At the ankle of a prosthetic leg this part joins the shin tube to the foot and measures the load. Heights count from the centre of the foot's dome, of 25 mm radius. On the dome stands a pyramid, 16 mm across its top at 35 mm, which tilts 7° each way. Four M8 set screws at 90° hold it, square to its 14° faces at 31.5 mm, and need 8 mm of thread. The tube, 34 mm outside, begins at 45 mm and is bored to 29.4 mm for 47 mm. Two strain gauge patches for a 25 mm bore, 10 mm high, are centred at 47 mm. A round board, 26 mm across and 1 mm thick, lies at the top, 75 mm up at most. Loads are 1,472 N, 208 Nm of bending and 50 Nm of twist. Water enters from the foot, and down the tube from the knee, but must not reach the gauges. A cap, 29.3 mm across, is bedded in sealant on this part's top and closes it there. Build 1,000 a year.

The set screws and the dome press hard on small areas, so the receiver is turned from 420 stainless, its pocket's flats are milled, and it is tapped, then hardened and polished.

Its lower end is 41 mm across, with a spherical seat for the dome. The pocket above is 28 mm round with four flats 25 mm apart. The pyramid can tilt in it, and each screw still has 8 mm of thread.

A 2 mm floor parts the wet pocket from the dry gauge bore. The spigot, 29.3 mm outside and 25 mm inside, is bonded into the tube over 30 mm. A 50 Nm twist shears that bond with 1.2 MPa. Bending loads it far harder: carried by shear along the spigot, 208 Nm / (π × 14.65² × 30 mm³) makes 10 MPa, so the bond needs a structural epoxy of some 30 MPa. Taken alone, the spigot's wall sees 208 Nm / 1,161 mm³ = 179 MPa on its outside, easy for the steel. On the bore, where the gauges sit, that is 179 × 25 / 29.3 = 153 MPa, a strain of about 0.08 %. The bonded tube can take up to 38 % of the bending, which leaves about 0.05 %: still clear for the gauges. A 26.3 mm step at the top seats the board.

CAD program (build123d, mm):

```python
"""Sensor receiver."""

import math
from build123d import *

BOND = 0.1
DOME_R = 25
PYRAMID_TOP = 35
PYRAMID_W = 16
PYRAMID_SLOPE = 14
SEAT_Z, CAVITY_D, CAVITY_TOP = 19.5, 28.4, 38
POCKET_D, BOSS_SPAN, BOSS_FROM = 28, 25, 23  # four flats in the cavity give each set screw a full diameter of thread
SET_SCREW_D = 8
SET_SCREW_Z = 31.5
RECEIVER_D = 41


def dome_d(z):
    return 2 * math.sqrt(DOME_R**2 - z**2)


RECEIVER_NOSE = [(34, SEAT_Z), (RECEIVER_D, 23)]
RECEIVER_SEAT = [(dome_d(SEAT_Z), SEAT_Z), (CAVITY_D, dome_d(CAVITY_D / 2) / 2, DOME_R), (CAVITY_D, BOSS_FROM)]
TUBE_D = 34
TUBE_WALL = 2.5
TUBE_FOOT, SENSOR_TOP, TUBE_BOARD_D = 45, 75, 26
TUBE_SEAT = (TUBE_D - 2 * TUBE_WALL + 0.4, 47)  # diameter and depth to which the drawn tube is bored true
SENSOR_SPIGOT, GAUGE_BORE = TUBE_SEAT[0] - BOND, 25
SENSOR_BODY = [*RECEIVER_NOSE, (RECEIVER_D, 34), (37, 36), (37, TUBE_FOOT - 1), (35, TUBE_FOOT), (SENSOR_SPIGOT, TUBE_FOOT), (SENSOR_SPIGOT, SENSOR_TOP - 0.5), (SENSOR_SPIGOT - 0.6, SENSOR_TOP)]
SENSOR_BORE = [(0, CAVITY_TOP + 2), (GAUGE_BORE, CAVITY_TOP + 2), (GAUGE_BORE, SENSOR_TOP - 1.5), (TUBE_BOARD_D + 0.3, SENSOR_TOP - 1.5), (TUBE_BOARD_D + 0.3, SENSOR_TOP)]
ON_BASE = (Align.CENTER, Align.CENTER, Align.MIN)


def half_section(outline):
    """The face between a turned outline and its axis."""
    points = [(0, outline[0][1])] * (outline[0][0] > 0) + list(outline) + [(0, outline[-1][1])] * (outline[-1][0] > 0)
    with BuildSketch(Plane.XZ) as sketch:
        with BuildLine():
            for a, b in zip(points, points[1:] + points[:1]):
                if len(b) > 2:
                    RadiusArc((a[0] / 2, a[1]), (b[0] / 2, b[1]), -b[2])
                else:
                    Line((a[0] / 2, a[1]), (b[0] / 2, b[1]))
        make_face()
    return sketch.sketch


FACE_R = PYRAMID_W / 2 - (PYRAMID_TOP - SET_SCREW_Z) * math.tan(math.radians(PYRAMID_SLOPE))
SCREW_SEATS = [Rot(0, 0, 90 * k) * Pos(FACE_R, 0, SET_SCREW_Z) * Rot(0, 90 + PYRAMID_SLOPE, 0) for k in range(4)]  # on the pyramid's faces, z outward


def receiver_pocket():
    """The room in which a pyramid tilts, between the bosses of the set screws."""
    with BuildSketch(Plane.XY.offset(BOSS_FROM)) as sketch:
        Circle(POCKET_D / 2)
        Rectangle(BOSS_SPAN, BOSS_SPAN, mode=Mode.INTERSECT)
        fillet(sketch.vertices(), 4.5)
    return sketch.sketch


with BuildPart() as part:
    revolve(half_section(SENSOR_BODY), Axis.Z)
    revolve(half_section(RECEIVER_SEAT), Axis.Z, mode=Mode.SUBTRACT)
    extrude(receiver_pocket(), CAVITY_TOP - BOSS_FROM, mode=Mode.SUBTRACT)
    revolve(half_section(SENSOR_BORE), Axis.Z, mode=Mode.SUBTRACT)
    with Locations(*SCREW_SEATS):
        Cylinder(SET_SCREW_D / 2, RECEIVER_D / 2, align=ON_BASE, mode=Mode.SUBTRACT)

result = part.part
```
